This crosspiece joins the two sides of a small pool ROV and carries the thruster that makes it dive.

Measure along its axis from the left end stop. Each end goes dry into a tapered socket, 21.44 mm at the mouth, 21.13 mm at the bottom and 19 mm deep. The two stops are 114.3 mm apart.

The thruster is a round canister, 30.5 mm across where it touches, standing at right angles to the crosspiece and centred at 57.15 mm. A nylon strap, 4.8 x 1.3 mm, goes round the canister. Its two legs come off 31.8 mm apart and must be held so that the canister can neither slide nor swing.

Thrust is 2.8 N either way along the canister, 25.9 mm from the crosspiece's axis. The frame floods with pool water and must drain. We need 10,000 a year.

Half-inch Schedule 40 PVC pipe, 21.34 mm outside, fits these sockets: it enters the mouth freely and is 0.21 mm tight at the bottom. It is sawn square to 114.3 mm, so both ends reach their stops. The open bore lets water through.

The strap needs a positive hold, because round a plain pipe it could slide. Two 6.35 mm holes go through both walls at 41.3 and 73.0 mm, in line with the strap's legs. The strap passes through them and lies along the far side. Its section measures 5.0 mm corner to corner, so it threads easily. A third, spare hole lies at 88.9 mm, clear of the socket.

Strength doesn't decide the wall. 2.8 N at mid-span gives 0.08 N m, or about 0.1 MPa. The offset thrust twists the pipe with 0.073 N m, which the sockets' grip must hold. The holes set the thruster's aim, so the pipe is turned before it is tapped home.

The model, in FreeCAD:

```python
"""Arch pipe."""

import FreeCAD as App
import Part
from FreeCAD import Vector

PIPE_D = 21.34
PIPE_WALL = 2.77
CROSS_L = 114.3
HOLE_D = 6.35  # tie holes
TIE_HOLE_PITCH = 31.75


def cross_holes(seat, way):
    """Two holes for the thruster's tie, and a spare one half a pitch further along."""
    return [seat + way * share * TIE_HOLE_PITCH for share in (-0.5, 0.5, 1)]


ARCH_HOLES = cross_holes(CROSS_L / 2, 1)
length = CROSS_L
holes = ARCH_HOLES

cut = Part.makeCylinder(PIPE_D / 2, length)
cut = cut.cut(Part.makeCylinder(PIPE_D / 2 - PIPE_WALL, length))
for z in holes:
    cut = cut.cut(Part.makeCylinder(HOLE_D / 2, 2 * PIPE_D, Vector(0, -PIPE_D, z), Vector(0, 1, 0)))

result = cut
Part.show(result)
```
